Each wheel of a toy robot has a domed outer cover, a rubber-like tyre and a thin light-spreading disc, and needs an inner piece that holds them together, 200,000 a year. From the middle of the tread, outward positive, in mm: the tyre is 10 wide with a bore of about 90, has six evenly spaced notches in the bore, 2.2 wide, about 1 deep and 6.1 long from its inner end, stretches on, and must not slip at 0.3 N m; the cover's rim stands at +5, with a lip of 43.9 radius reaching in to +3.8. Three 4.8 screw posts of the cover end at -2.7, on a radius of 41.3. The disc, 36 in radius and 1.1 thick, lies against the cover from +8.4 to +9.5 and has to be kept there. A fixed lamp at 17.6 radius shines through from the robot's body, whose end wall is at -10.

One moulded ring does all the holding. Its rim, 45.4 in radius, stretches the tyre by about 0.6 on the diameter, and a flange of 46.5 radius stops the tyre on the inside, as the cover does on the outside. Friction alone might let the tyre creep, so six keys, 0.6 high and 6 long, drive it; 0.3 N m puts only about 1.1 N on each.

From the flange a cone rises to +8.4, where it just meets the disc near its edge and keeps it at the cover, so the disc needs no fastening. There is no squeeze as drawn, and moulding tolerances may leave the disc a little play. The middle stays open for the lamp. I use translucent PC, which is tough and lets stray light glow in the rim.

The three screw heads sink 2.1 into the flange and so stay clear of the body. Flange and rim are about 1.3 thick, with rounded inside corners, and the whole shape draws out along the axle.

The part in CadQuery (millimetres):

```python
"""Inner ring."""

import math
import cadquery as cq

WALL = 1.5
DRAFT = 1
PIN_DRAFT = 0.6
LEAD_IN = 0.3
CLEAR_D = 2.5
WELL_D = 5
TUBE_D = 7.6
BOTH = (1, -1)


def slope(degrees):
    return math.tan(math.radians(degrees))


def turned(outline):
    """The outline (radius, height) revolved about the Z axis."""
    return cq.Workplane("XZ").polyline(outline).close().revolve(360, (0, 0), (0, 1))


TYRE_W = 10
TYRE_SEAT_R = 45.4
RIM_R = 46.5
RIM_T = 1.3
TYRE_KEYS = 6
TYRE_KEY = (0.6, 2, 6)
FACE_UNDER = 9.5
DISC_T = 1.1
RING_SCREWS, RING_SCREW_R, RING_SCREW_TURN = 3, 41.3, 18
PAD_D, PAD_TURN = 6, 13  # round recesses in the flange's face, one on each side of a screw
SEAT_Z = -4.2
DISC_Z = FACE_UNDER - DISC_T
INNER_RING = [
    (RIM_R, -5),
    (RIM_R, -5 - RIM_T),
    (37.6, -5 - RIM_T),
    (37, -5.5),
    (33, DISC_Z),
    (34.2, DISC_Z),
    (38.1, -5),
    (44, -5),
    (44.15, 4.9 - LEAD_IN),
    (44.15 + LEAD_IN, 4.9),
    (TYRE_SEAT_R - 0.15, 4.9),
    (TYRE_SEAT_R, -5),
]


def tyre_keys():
    """Ribs on the rim that drive the tyre by its notches."""
    height, width, length = TYRE_KEY
    depth = height + 1
    rise = length + 0.5
    narrowing = 2 * rise * slope(DRAFT)
    key = (
        cq.Workplane("XY", origin=(0, 0, -TYRE_W / 2 - 0.5))
        .rect(depth, width)
        .workplane(offset=rise)
        .rect(depth - narrowing, width - narrowing)
        .loft(ruled=True)
        .val()
    )
    return (
        cq.Workplane("XY")
        .polarArray(TYRE_SEAT_R - 1 + depth / 2, 0, 360, TYRE_KEYS)
        .eachpoint(lambda place: key.moved(place))
    )


def at_screws(body):
    """The body repeated at each of the ring's screws."""
    shape = body.val()
    return (
        cq.Workplane("XY")
        .polarArray(RING_SCREW_R, RING_SCREW_TURN, 360, RING_SCREWS)
        .eachpoint(lambda place: shape.moved(place))
    )


def make_inner_ring():
    # at the feet of cone and rim
    ring = (
        turned(INNER_RING)
        .edges("%CIRCLE")
        .filter(lambda e: abs(e.Center().z + TYRE_W / 2) < 0.01 and e.radius() < 44.5)
        .fillet(RIM_T / 2)
    )
    ring = ring.union(tyre_keys())

    top, bottom = SEAT_Z + WALL, SEAT_Z - 1.5
    tube = turned([
        (0, top),
        (TUBE_D / 2, top),
        (TUBE_D / 2 + (top - bottom) * slope(5), bottom),
        (0, bottom),
    ])
    ring = ring.union(at_screws(tube))

    well_bore = turned([
        (0, SEAT_Z + WALL + 0.5),
        (CLEAR_D / 2, SEAT_Z + WALL + 0.5),
        (CLEAR_D / 2, SEAT_Z),
        (WELL_D / 2, SEAT_Z),
        (WELL_D / 2 + 4 * slope(PIN_DRAFT), SEAT_Z - 4),
        (0, SEAT_Z - 4),
    ])
    ring = ring.cut(at_screws(well_bore))

    for way in BOTH:
        pads = (
            cq.Workplane("XY", origin=(0, 0, -5 - RIM_T))
            .polarArray(RING_SCREW_R + 0.5, RING_SCREW_TURN + way * PAD_TURN, 360, RING_SCREWS)
            .circle(PAD_D / 2)
            .extrude(0.15)
        )
        ring = ring.cut(pads)
    return ring


result = make_inner_ring()
```
